When a patrol robot bumps into someone, its plastic base cover yields and must press a safety edge. This part carries the push from the cover to the edge. The datum is the tip of a level steel ear, at mid-thickness.

- The ear is 40 mm wide. The rubber safety edge on it is as wide and 11 mm thick. It stands 8 mm ahead of the tip and grips 10 mm behind it.
- A cable socket 11.4 mm wide stands on top of the edge, from 10 mm behind the tip backward.
- The cover's inner wall is 23.2 mm ahead and leans back 3° from the vertical. The part stays with the cover.
- Cover and part slide on together from the front, unseen by the fitter.
- The edge trips at 0.8 mm and 15 N. The cover must be able to travel 5 mm in all.
- Up to 130 N; 200 a year.

The part is a fork: its back presses on the rubber and its two jaws keep the cover in line with it. Jaws, a leaning face and a notch in one small piece suit powder printing in PA12, which needs no tool and takes adhesive when left bare.

The front face is 40 × 40 mm and leans 3° with the cover's wall, leaving 0.1 mm for the glue. The fork's floor lies 8 mm ahead of the ear, where it just touches the safety edge. At 130 N over 40 × 11 mm the pressure is only 0.3 MPa.

The jaws are 12 mm apart and reach 8 mm behind the tip. Their last 4 mm flare by 2 mm each, so the fork finds the edge by itself as the cover slides on. They clear the 11 mm edge by 0.5 mm on each side. Jaws 11 mm apart would leave it no play: a print a few tenths tight, or a thick edge, would pinch the rubber, and the friction would add to the 15 N and could stop the cover short of its place.

A notch 16 mm wide and 6 mm deep in the upper jaw passes the cable socket. Without it the jaw would hit the socket after 2 mm; with it there is room for almost 8 mm.

The model, in build123d:

```python
"""Nose block. Leads a push on the base cover onto the safety edge on the caster bridge's ear."""

from math import radians, tan
from build123d import *

BOND = 0.1
BASE_WALL, BASE_DRAFT, SKIRT_Z = 4, 3, 45
CASTER_H = 95
BRIDGE_T = 5
EAR_W = 40
EAR_GAP = 31
BUMPER_BACK = 8
BUMPER_T = 11
JAW_L = 8
JAW_NOTCH = (16, 6)


def slab(across, along, low, high, corner=0, at=(0, 0), mode=Mode.ADD):
    with BuildSketch(Pos(*at, low)) as outline:
        RectangleRounded(across, along, corner) if corner else Rectangle(across, along)
    extrude(outline.sketch, amount=high - low, mode=mode)


draft, jaw = tan(radians(BASE_DRAFT)), BUMPER_T / 2 + 0.5  # each jaw clears the rubber by 0.5
wall = EAR_GAP - BASE_WALL - BOND - (CASTER_H + BRIDGE_T / 2 - SKIRT_Z + 20) * draft
mouth = [(BUMPER_BACK, jaw), (-4, jaw), (-JAW_L, jaw + 2), (-JAW_L, jaw + 4), (BUMPER_BACK + 4, jaw + 5), (wall - 4, EAR_W / 2)]
with BuildPart() as block:
    with BuildSketch(Plane.YZ):
        Polygon(*[(y, -z) for y, z in mouth], *[(wall - z * draft, z) for z in (-EAR_W / 2, EAR_W / 2)], *mouth[::-1], align=None)
    extrude(amount=EAR_W / 2, both=True)
    slab(*JAW_NOTCH, 0, EAR_W / 2, at=(0, JAW_NOTCH[1] / 2 - JAW_L), mode=Mode.SUBTRACT)  # passes the edge's socket as the nose yields

result = block.part
```
